- The loose middle piece between a motor's hub and a gear pump's shaft. It passes on the torque while the two axes lie up to 0.5 mm apart; 0.11 mm is expected.
- Datum: the hub's end face, distances toward the pump.
- Hub: 28 mm diameter, with a slot 6 mm wide and 6 mm deep right across its face, open in the middle over a 14 mm bore.
- Pump shaft: 10 mm diameter, ending in a flat tang 4.9 mm thick and about 8.7 mm wide. Its tip is at 4.8 mm, its shoulder at 12.8 mm.
- Room: a 32 mm bore, 18 mm long from the hub's face.
- 5.1 N m at 1,400 rpm, with a small sliding movement every turn. MoS2 paste is renewed only when the motor is off.
- 1,200 pieces a year.

Two shafts that are slightly out of line need a piece that can slide in two directions at right angles. So the disc has a tongue across one face for the hub, and a slot across the other, turned by 90°, for the pump's tang.

The tang's side is loaded hardest. On a width of 8.7 mm, 5.1 N m gives about 880 N on each half (5.1 N m / 5.8 mm); the hub's lands, 20 mm apart, see only 255 N. The slot is therefore 7 mm deep and holds 6.6 mm of the tang. The tongue is 6 mm long. Both fits have 0.1 mm of play, and 4 mm of solid metal remains between the slot's floor and the tongue's root.

The 30 mm diameter leaves 1 mm to the bore, twice the largest offset. The body is 11 mm thick and can float 0.4 mm either way along the axis, so it need not push on either shaft.

It is turned from 42CrMo4 as a plain slug, then slot and tongue are milled. All its working faces rub, so it is hardened right through. It is blackened.

CAD program (OpenSCAD, mm):

```openscad
// Coupling disc. The floating middle of an Oldham coupling, on MoS2 paste. It slides along Y in the hub and along X on the pump's tang, and so takes 0.5 of offset; the registers leave 0.11. z = 0 is the underside of its body, 0.4 from the hub's end face; z points toward the pump.

$fn = 96;

// width and depth of the coupling's crossed slots
HUB_SLOT = [6, 6];
DISC_SLOT = [5, 7];
SLOT_PLAY = 0.1;
SLOT_ROOT = 0.5;
SLOT_LEAD = 0.5;
DISC_D = 30;
DISC_T = 11;
DISC_CHAMFER = 0.8;
TONGUE_T = HUB_SLOT[0] - SLOT_PLAY;

// An (x, z) section, extruded both ways along Y.
module along_y(length) {
    rotate([90, 0, 0])
        linear_extrude(height = 2 * length, center = true)
            children();
}

// Rounds the outer corners of a section.
module rounded(radius) {
    offset(r = radius) offset(delta = -radius) children();
}

// Across an upper end face, along Y unless it is turned; its floor is rounded and its mouth chamfered.
module drive_slot(width, depth, top, turn = 0) {
    half = width / 2;
    floor_z = top - depth;
    rotate([0, 0, turn])
        along_y(DISC_D)
            rounded(SLOT_ROOT)
                polygon([
                    [half, floor_z],
                    [half, top - SLOT_LEAD],
                    [half + SLOT_LEAD + 1, top + 1],
                    [-half - SLOT_LEAD - 1, top + 1],
                    [-half, top - SLOT_LEAD],
                    [-half, floor_z]
                ]);
}

// Two flats leave it on a lower end, along Y unless it is turned; its chamfers clear the slot's rounded floor.
module tang(thickness, tip, length, root, turn = 0) {
    half = thickness / 2;
    shoulder = tip + length;
    for (side = [0, 180])
        rotate([0, 0, turn + side])
            along_y(DISC_D)
                rounded(root)
                    polygon([
                        [half - SLOT_LEAD - 1, tip - 1],
                        [half, tip + SLOT_LEAD],
                        [half, shoulder],
                        [DISC_D, shoulder],
                        [DISC_D, tip - 1]
                    ]);
}

module disc_blank() {
    r = DISC_D / 2;
    bottom = -HUB_SLOT[1];
    rotate_extrude()
        polygon([
            [0, bottom],
            [r - DISC_CHAMFER, bottom],
            [r, bottom + DISC_CHAMFER],
            [r, DISC_T - DISC_CHAMFER],
            [r - DISC_CHAMFER, DISC_T],
            [0, DISC_T]
        ]);
}

difference() {
    disc_blank();
    tang(TONGUE_T, -HUB_SLOT[1], HUB_SLOT[1], SLOT_ROOT);
    drive_slot(DISC_SLOT[0], DISC_SLOT[1], DISC_T, 90);
}
```
